- Middle housing of a peristaltic pump head: carries the front rotor bearing and guides two sprung tube retainers.
- Datum: rotor axis, y up, z forward from the head's back.
- Mates with a plate at z 20 and a cover at z 53.5, 81.4 wide, reaching 71.7 below the axis. The plate's skirts, 82.9 apart, reach forward over the housing's sides to z 26.
- Rotor: discs 45 across, to z 50; rollers sweep 51 across and end at z 46.5. Bearing 10 x 19 x 5 at z 51.3, carrying 92 N.
- Tube bed: closes over the rotor from above, to z 53.2. Its track has a radius of 28.2, and stands 0.45 lower when the head is empty.
- Camshaft 10 across at (0, -40), running forward to a gear at z 58.5.
- Retainers: x ±27.5 to ±37.5, z 20.3 to 50.7, sliding down 11. Their finger pads, 17 wide, stand at y -45 to -25 and need stops both ways.
- Tubes of 4 to 11.1 leave at both sides and must not slip forward off the rollers.
- M3 screws at (±23, -26) and (±23, -60); 4 mm dowels at (±23, -43), reaching z 28.
- Cover: held by two thread-forming screws 2.9 x 9.5 from the front at (±29, -13.5), through 2 mm of cover, with their heads seated at z 59.5. Two bosses of the cover, 7.8 across at their ends, need locating round the upper M3 screws.
- Splashes, alcohol wipes. 1,200 a year.

At 1,200 a year this many-featured housing suits moulding. PP-GF30 stands the splashes and wipes. Moulded holes would not line the rotor up well enough, so the bearing seat, the camshaft's bore and the dowel holes are machined afterwards in one set-up.

The wall is 2.5 mm. The front bearing sits in a boss about 24 across, in a seat of 18.94 that grips it. At 92 N the seat sees only 92 / (19 x 5) = 1 MPa.

An inner wall beside each retainer helps to guide it. The pads stand in side windows whose upper and lower edges stop the travel. Above each window the shoulder has a sloping sill, over which the tube leaves.

A half-round rim of 24.2 inner radius reaches back to z 47.2, close to the rollers' ends, and keeps small tubes from slipping forward. The camshaft runs in a plain bore of 10.1.

CAD program (CadQuery, mm):

```python
"""Head body."""

import math
import cadquery as cq

ORIGIN = [(0, 0)]
DRAFT, RIB_DRAFT, SHUT_OFF = 1, 0.5, 3.2  # walls; ribs; edges along which the mould's halves shut on each other
PLASTIC_PRESS = 0.06
LEAD_IN = 0.5
CLEAR = {2.5: 2.9, 3: 3.4, 4: 4.5, 5: 5.5, 6: 6.6}  # clearance holes
PILOT = {2.2: 1.8, 2.9: 2.3, 3.5: 2.8}  # holes for thread-forming screws
HEAD_DOWN = 72
HEAD_WALL = 2.5
Z_BODY = 20
Z_WALL = 51
Z_FRONT = 53.5
Z_NOSE = 71.5
BODY_W = 82
INSIDE_R = 1.2  # where the walls of a moulding meet
GUARD_R, Z_GUARD = 26.5, 47.2  # wall and rim that keep the tube on the rollers
FRONT_ROWS = [  # body and front cover share one skin: z, half width, down, radius at the foot, barrel, lean of its flanks, heights of waist and knee
    (Z_BODY, BODY_W / 2, HEAD_DOWN, 6, GUARD_R + 0.3, 25, 0, -11),
    (Z_FRONT, BODY_W / 2 - 0.3, HEAD_DOWN - 0.3, 5.7, GUARD_R, 25, 0, -11),
    (59.5, 37.8, 70.8, 10, 26, 18, -5, -17),
    (65.5, 32.3, 68.6, 15, 25.2, 9.5, -10, -23),
    (69.5, 27.5, 66.2, 17.5, 23.8, 5, -13, -27),
    (Z_NOSE, 24, 64.2, 18, 22.2, 3, -14, -29),
]
FRONT_BLEND = 18
FRONT_SCREW_AT, FRONT_SCREW_SEAT, FRONT_SCREW_BOSS = [(-29, -13.5), (29, -13.5)], 59.5, 6.4  # sunk in the cover's shoulders
TUBE_WAY, TUBE_WAY_X, TUBE_WAY_SLOPE = (-10.5, 42), 33.6, 14  # the tube leaves over a sill in each shoulder: its height and its front end, at this distance from the axis
TIE_AT, TIE_BOSS, FRONT_BOSS = [(x, y) for y in (-26, -60) for x in (-23, 23)], 7.4, 8.4
HEAD_DOWEL_AT, HEAD_DOWEL, Z_DOWEL = [(-23, -43), (23, -43)], (4, 20), 8  # two dowels through back, mid plate and body line up the bearings
DOWEL_TIGHT = 3.97
DOWEL_CORE = 3.4
ROTOR_BEARING = (10, 19, 5)
ROTOR_FLOAT = 0.3
CAM_MODULE, CAM_TEETH = 2, 20
CAM_Y = -CAM_MODULE * CAM_TEETH
CAM_D = 10
CAM_BEARING = CAM_D + 0.1
Z_GEAR = 58.5
RETAINER_X = 27.5
RETAINER_T = 10
RETAINER_TRAVEL = 11
RETAINER_PAD = (-45, -25)
RETAINER_PAD_W = 17
Z_RETAINER = (Z_BODY + Z_WALL) / 2


def both(half):
    """The whole outline from its right half, which runs upward."""
    return [*half, *((-x, y, *r) for x, y, *r in reversed(half))]


def rect(x0, x1, y0, y1, r=0):
    return [(x1, y0, r), (x1, y1, r), (x0, y1, r), (x0, y0, r)]


def centred(w, h, r=0, at=(0, 0)):
    return rect(at[0] - w / 2, at[0] + w / 2, at[1] - h / 2, at[1] + h / 2, r)


def polar(r, angle):
    return r * math.cos(math.radians(angle)), r * math.sin(math.radians(angle))


def slope(height, angle):
    return abs(height) * math.tan(math.radians(angle))


def corners(points):
    """For each corner of an anticlockwise outline: its place, the ways in and out, and its radius."""
    spots = [cq.Vector(p[0], p[1]) for p in points]
    return [(b, (b - a).normalized(), (c - b).normalized(), p[2] if len(p) > 2 else 0) for a, b, c, p in zip(spots[-1:] + spots, spots, spots[1:] + spots[:1], points)]


def inset(points, by):
    """The outline moved inward."""
    moved = []
    for spot, u, v, r in corners(points):
        spot = spot + cq.Vector(-u.y - v.y, u.x + v.x) * (by / (1 + u.dot(v)))
        moved.append((spot.x, spot.y, r and max(r - math.copysign(1, u.cross(v).z) * by, 0.3)))
    return moved


def level(z):
    return cq.Workplane("XY", origin=(0, 0, z))


def outline(points, workplane):
    """A closed wire through the corners (x, y, radius)."""
    ends = []
    for spot, u, v, r in corners(points):
        half = math.acos(max(-1, min(1, u.dot(v)))) / 2
        ends.append((spot - u * (r * math.tan(half)), spot + (v - u).normalized() * (r / math.cos(half) - r) if r else None, spot + v * (r * math.tan(half))))
    path = workplane.moveTo(ends[0][0].x, ends[0][0].y)
    for (_, middle, b), (following, _, _) in zip(ends, ends[1:] + ends[:1]):
        if middle is not None:
            path = path.threePointArc((middle.x, middle.y), (b.x, b.y))
        if (following - b).Length > 1e-6:
            path = path.lineTo(following.x, following.y)
    return path.close()


def ruled(*sections):
    return cq.Workplane(obj=cq.Solid.makeLoft([s.val() for s in sections], True))


def slab(points, z0, z1, draft):
    """The outline drawn out from z0 to z1, narrowing by the draft."""
    return ruled(outline(points, level(z0)), outline(inset(points, slope(z1 - z0, draft)), level(z1)))


def rounds(d, z0, z1, at=ORIGIN, draft=0):
    """Round bosses or holes, d across at z0, narrowing by the draft toward z1."""
    (low, r0), (high, r1) = sorted([(z0, d / 2), (z1, d / 2 - slope(z1 - z0, draft))])
    shape = cq.Solid.makeCone(r0, r1, high - low) if draft else cq.Solid.makeCylinder(d / 2, high - low)
    return level(low).pushPoints(at).eachpoint(shape)


def bored(part, d, z0, z1, at=ORIGIN):
    """The part with seats from z0 to z1, with a lead-in at z0."""
    part = part.cut(rounds(d, z0, z1, at))
    return part.cut(rounds(d + 2 * LEAD_IN, z0, z0 + math.copysign(LEAD_IN, z1 - z0), at, 45))


def sector(r0, r1, a0, a1, z):
    middle = (a0 + a1) / 2
    return (
        level(z)
        .moveTo(*polar(r1, a0))
        .threePointArc(polar(r1, middle), polar(r1, a1))
        .lineTo(*polar(r0, a1))
        .threePointArc(polar(r0, middle), polar(r0, a0))
        .close()
    )


def arc_rib(r0, r1, a0, a1, z0, z1):
    """A rib round the z axis, from its root at z0 to z1, with draft."""
    lean = slope(z1 - z0, DRAFT)
    turn = math.degrees(lean / r0)
    return ruled(sector(r0, r1, a0, a1, z0), sector(r0 + lean, r1 - lean, a0 + turn, a1 - turn, z1))


def head_outline(half, down, foot, barrel, lean, waist, knee):
    """A section of body and front cover: the barrel round the rotor runs out through a waist into the sides."""
    across, up = polar(1, lean)
    side = [(half, -down, foot), (half, knee, FRONT_BLEND), ((barrel - waist * up) / across, waist, FRONT_BLEND), (barrel * (1 - up) / across, barrel, barrel)]
    return both(side)


def body_notches():
    """The retainers' windows and the tube's ways out, in both side walls."""
    (low, high), (sill, end) = (RETAINER_PAD[0] - RETAINER_TRAVEL, RETAINER_PAD[1]), TUBE_WAY
    pad = Z_RETAINER + RETAINER_PAD_W / 2 - 3.7  # the edges lean, and stop the pad where its front corners begin
    edge = lambda z, y, outward, r=0: (z, y + outward * (pad - z) * slope(1, SHUT_OFF), r)
    window = [edge(Z_BODY - 1, low, -1), edge(43, low, -1, 3), (Z_WALL - 0.5, low + 6, 3), (Z_WALL - 0.5, high - 9, 3), edge(42, high, 1, 3), edge(Z_BODY - 1, high, 1)]
    way_out = [(Z_BODY - 1, -slope(end - Z_BODY + 1, SHUT_OFF)), (end, 0, 5), (end + 2, 4.5, 3), (Z_WALL - 1.5, 7), (Z_WALL - 1.5, 14), (Z_BODY - 1, 14)]
    # sketches in z and y, extruded across x
    window_plane = cq.Plane((RETAINER_X + RETAINER_T, 0, 0), (0, 0, 1), (-1, 0, 0))
    way_plane = cq.Plane((TUBE_WAY_X, sill, 0), (0, 0, 1), (*polar(1, 180 - TUBE_WAY_SLOPE), 0))
    windows = outline(window, cq.Workplane(window_plane)).extrude(RETAINER_X + RETAINER_T - 90)
    ways = outline(way_out, cq.Workplane(way_plane).workplane(offset=4)).extrude(-94)
    notches = windows.union(ways)
    return notches.union(notches.mirror("YZ"))


DOWEL_END = Z_DOWEL + HEAD_DOWEL[1]


def body_room():
    """The room of rotor and retainers, open at the top between the shoulders, rounded at the floor."""
    inside, roof = BODY_W / 2 - HEAD_WALL, TUBE_WAY[0] - HEAD_WALL
    room = both([(inside, HEAD_WALL - HEAD_DOWN, 3.5), (inside, roof - slope(inside - TUBE_WAY_X, TUBE_WAY_SLOPE), 2), (TUBE_WAY_X, roof, 0.8), (TUBE_WAY_X, 60, 2)])
    return slab(room, Z_BODY, Z_WALL, RIB_DRAFT).faces(">Z").edges().fillet(INSIDE_R)


_, outside, width = ROTOR_BEARING
body = ruled(*(outline(head_outline(*row), level(z)) for z, *row in FRONT_ROWS[:2]))
body = body.cut(body_room()).cut(body_notches())
body = body.union(arc_rib(GUARD_R - 2.3, GUARD_R - 0.1, 0, 180, Z_WALL, Z_GUARD))
for side in (-1, 1):  # inner walls of the retainers' pockets
    body = body.union(slab(centred(2.3, 60, at=(side * (RETAINER_X - 1.35), -40.5)), Z_WALL, Z_BODY, RIB_DRAFT))
body = body.union(rounds(TIE_BOSS, Z_WALL, Z_BODY, TIE_AT, RIB_DRAFT))
body = body.union(rounds(TIE_BOSS + 0.8, Z_WALL, Z_BODY, HEAD_DOWEL_AT, RIB_DRAFT))
body = (
    body.edges("%CIRCLE")
    .filter(lambda e: abs(e.Center().z - Z_WALL) < 0.01 and e.Length() > 10 and e.radius() < GUARD_R - 1)
    .fillet(1)  # the bosses, and the rim's inside
)
body = body.cut(rounds(CLEAR[3] + 0.4, Z_FRONT, Z_BODY, TIE_AT, RIB_DRAFT))
body = bored(body, DOWEL_TIGHT, Z_BODY, DOWEL_END, HEAD_DOWEL_AT)
body = body.cut(rounds(DOWEL_CORE + 0.4, Z_FRONT, DOWEL_END, HEAD_DOWEL_AT, RIB_DRAFT))
body = body.union(rounds(FRONT_BOSS + 2.6, Z_FRONT, Z_FRONT + 1.5, TIE_AT[:2], DRAFT))  # sockets that locate the front cover by its bosses
body = body.cut(rounds(FRONT_BOSS - 0.1, Z_FRONT + 1.5, Z_FRONT, TIE_AT[:2], 6))
body = body.union(rounds(FRONT_SCREW_BOSS, Z_FRONT, FRONT_SCREW_SEAT - 2, FRONT_SCREW_AT, DRAFT))
body = body.cut(rounds(PILOT[2.9] + 0.1, FRONT_SCREW_SEAT - 2, Z_WALL, FRONT_SCREW_AT, RIB_DRAFT))
body = body.union(rounds(outside + 5, Z_FRONT, Z_WALL + width + 2, draft=DRAFT))
body = bored(body, outside - PLASTIC_PRESS, Z_WALL, Z_WALL + width + ROTOR_FLOAT)
body = body.cut(rounds(16.4, Z_WALL + width, Z_GEAR))
body = body.union(rounds(CAM_D + 5, Z_FRONT, Z_GEAR - 0.2, [(0, CAM_Y)], DRAFT))
body = bored(body, CAM_BEARING, Z_WALL, Z_GEAR, [(0, CAM_Y)])

result = body
```
